At each rear corner of the robot's cabinet stands a post between floor plate and head plate, 655 mm apart. An M5 screw enters each end on the post's axis. Heights count from the lower end.

Two shelves are screwed to the post's inner side at 39 and 313 mm, with M4 screws that come from the outer side and pass right through. The cabinet's side wall is fixed to the rear face with 3.5 mm self-tapping screws at 90, 360 and 620 mm. That face lies 10 mm behind the axis, and the shelf's edge 10 mm inside it. The post carries about 100 N of weight. A person leaning on the side wall can add 150 N sideways, at worst midway between the upper shelf and the head plate. Dry indoor air. Two a robot: 6,000 a year.

A 20 mm square section puts its faces exactly where shelf and side wall want them. To take an end screw on its axis it needs metal in the middle, so I extrude a square tube with a round port held by four diagonal webs. A plain tube would need plugs at both ends.

The walls are 2.5 mm and the webs 1.7 mm thick. The port's 4.2 mm core comes out of the die and only has to be tapped, M5 to 16 mm deep. Between the upper shelf and the head plate, 150 N × 342 mm / 4 = 12.8 N m; the outer walls alone keep that to 14 MPa.

Shelf holes of 4.5 mm and pilot holes of 2.8 mm go straight through in a drilling jig, so the same post fits left and right. The self-tapping screws bite in the rear wall and again in the port behind it. The material is 6063-T6, anodised black.

CAD program (build123d, mm):

```python
"""Rear upright."""

from build123d import *

SILL_Z0 = 246
CLEAR = {3: 3.4, 4: 4.5, 5: 5.5, 6: 6.6, 8: 9}
CORE = {3: 2.5, 4: 3.3, 5: 4.2, 6: 5, 8: 6.8}
PILOT = {2.9: 2.3, 3.5: 2.8, 4.2: 3.3}
FLOOR_T = 4
FLOOR_Z = SILL_Z0
FLOOR_TOP = FLOOR_Z + FLOOR_T
HEAD_Z = 905
UPRIGHT_L = HEAD_Z - FLOOR_TOP
REAR_POST_W = 20
SHELF_ZS = (301, 575)
LIP_HOLE = 12
SKIN_SCREW_ZS = (340, 610, 870)
PORT_THREAD = 16
CUT = Mode.SUBTRACT


def level(z):
    """Sketch in x and y; extrudes upward."""
    return Plane.XY.offset(z)


def frontal(y):
    """Sketch in x and z; extrudes toward -y."""
    return Plane.XZ.offset(-y)


def lateral(x):
    """Sketch in y and z; extrudes toward +x."""
    return Plane.YZ.offset(x)


def outline(plane, corners):
    """A polygon; a third number rounds that corner."""
    flat = [c[:2] for c in corners]
    area = sum(a[0] * b[1] - b[0] * a[1] for a, b in zip(flat, flat[1:] + flat[:1]))
    with BuildSketch(plane) as sketch:
        Polygon(*(flat if area > 0 else flat[::-1]), align=None)
        for u, v, radius in (c for c in corners if len(c) > 2):
            fillet(sketch.vertices().sort_by_distance((u, v, 0))[0], radius)
    return sketch.sketch


def discs(plane, points, diameter):
    with BuildSketch(plane) as sketch:
        with Locations(*points):
            Circle(diameter / 2)
    return sketch.sketch


def ring(plane, diameter, bore=0):
    with BuildSketch(plane) as sketch:
        Circle(diameter / 2)
        if bore:
            Circle(bore / 2, mode=CUT)
    return sketch.sketch


def rear_post_section(plane):
    """A square tube with a screw port on four diagonal webs."""
    inside = REAR_POST_W / 2 - 2.5
    with BuildSketch(plane) as section:
        RectangleRounded(REAR_POST_W, REAR_POST_W, 1)
        Circle(CORE[5] / 2, mode=CUT)
        with PolarLocations(0, 4):
            add(outline(Plane.XY, [(4.3, -3.1, 0.5), (inside, 1.2 - inside, 0.5), (inside, inside - 1.2, 0.5), (4.3, 3.1, 0.5)]), mode=CUT)
    return section.sketch


with BuildPart() as upright:
    extrude(rear_post_section(level(0)), UPRIGHT_L)
    extrude(discs(lateral(0), [(0, z - LIP_HOLE - FLOOR_TOP) for z in SHELF_ZS], CLEAR[4]), REAR_POST_W, both=True, mode=CUT)
    extrude(discs(frontal(0), [(0, z - FLOOR_TOP) for z in SKIN_SCREW_ZS], PILOT[3.5]), REAR_POST_W, both=True, mode=CUT)
    for z, way in ((0, 1), (UPRIGHT_L, -1)):
        extrude(ring(level(z), 5), way * PORT_THREAD, mode=CUT)  # M5

result = upright.part
```
